Each paint robot carries a warning sign on the front of its arm. Please design the blank; the artwork, a field of 110 by 90 mm, is applied afterwards.

It goes on a flat, painted aluminium cover 4 mm thick, which can be drilled to suit. The cover closes a room in the arm that purge air keeps free of solvent vapour, so every hole drilled in it must be sealed again. A free area of 270 by 165 mm is available. The sign must stay on and stay flat for the robot's life, although the cover is wiped with solvent every shift, and it must not cut the cloth or the hand that wipes it. 400 a year.

Solvent every shift rules out an adhesive sign, so this one is riveted. The rivets are solid aluminium, not hollow blind ones, and are set in solvent-proof sealant before the cover goes on the arm, so that its holes stay tight. The blank is 134 by 110 mm. Four 3.2 mm holes for 3 mm rivets stand 5 mm in from the edges, 124 by 100 mm apart, and the artwork's 110 by 90 mm fits between the rivet heads.

One millimetre of 5052 aluminium lies flat when held at four corners and doesn't rust under the wiping. It is the same metal family as the cover, so the two don't corrode each other.

The outline is laser-cut, with 2 mm corner radii, and the blank is then tumbled so that no edge catches cloth or skin.

The model, in build123d:

```python
"""Warning plate."""

import math
from build123d import *

ADD = Mode.ADD
CUT = Mode.SUBTRACT
HERE = Location()


def rect(x0, x1, y0, y1, r=0):
    return [(x0, y0, r), (x1, y0, r), (x1, y1, r), (x0, y1, r)]


def corners(points):
    """Each corner of a closed outline with the ways to its neighbours and its radius or chamfer."""
    for before, p, after in zip(points[-1:] + points[:-1], points, points[1:] + points[:1]):
        at = Vector(*p[:2])
        yield at, (Vector(*before[:2]) - at).normalized(), (Vector(*after[:2]) - at).normalized(), p[2] if len(p) > 2 else 0


def inset(points, by):
    """An anticlockwise outline moved inward."""
    out = []
    for at, back, on, r in corners(points):
        turn = on.cross(back).Z
        moved = at + (back + on) * (by / turn)
        out.append((moved.X, moved.Y, max(r - math.copysign(1, turn) * by, 3) if r else 0))
    return out


def up(z):
    return Pos(0, 0, z)


def down(z):
    """A face at z that looks along -Z; its y runs against the piece's."""
    return Pos(0, 0, z) * Rot(180, 0, 0)


WARNING_PLATE, RATING_PLATE, SIGN_T, RIVET_D = rect(-80, 54, 560, 670, 2), rect(-80, 14, 368, 546, 2), 1, 3
WARNING_RIVETS, RATING_RIVETS = ([p[:2] for p in inset(plate, 5)] for plate in (WARNING_PLATE, RATING_PLATE))


def outline(points, on=HERE):
    """A sketch through corners (x, y, radius)."""
    marks = []
    for at, back, ahead, r in corners(points):
        half = math.acos(max(-1, min(1, back.dot(ahead)))) / 2
        reach = r / math.tan(half)
        marks.append((at + back * reach, at + (back + ahead).normalized() * (r / math.sin(half) - r) if r else None, at + ahead * reach))
    with BuildSketch(Plane(on)) as sketch:
        with BuildLine():
            for (start, middle, end), following in zip(marks, marks[1:] + marks[:1]):
                if middle is not None:
                    ThreePointArc(start, middle, end)
                if (following[0] - end).length > 1e-4:
                    Line(end, following[0])
        make_face()
    return sketch.sketch


def slab(points, z0, z1, on=HERE, mode=ADD, draft=0, edge=0):
    """An outline extruded from z0 to z1, with draft toward z1 and a radius on the edge there."""
    with BuildPart() as block:
        extrude(outline(points, up(z0)) if z1 > z0 else outline([(p[0], -p[1], *p[2:]) for p in points], down(z0)), abs(z1 - z0), taper=draft)
        if edge:
            fillet(block.faces().sort_by(Axis.Z)[-1 if z1 > z0 else 0].edges(), edge)
    add(on * block.part, mode=mode)


def rounds(d, z0, z1, at=((0, 0),), on=HERE, mode=ADD):
    """Bosses, or with CUT holes, along the Z of on."""
    add([on * Pos(*p[:2], min(z0, z1)) * Solid.make_cylinder(d / 2, abs(z1 - z0)) for p in at], mode=mode)


rim = WARNING_PLATE
rivets = WARNING_RIVETS

with BuildPart() as plate:
    slab(rim, 0, SIGN_T)
    rounds(RIVET_D + 0.2, 0, SIGN_T, rivets, mode=CUT)

result = plate.part
```
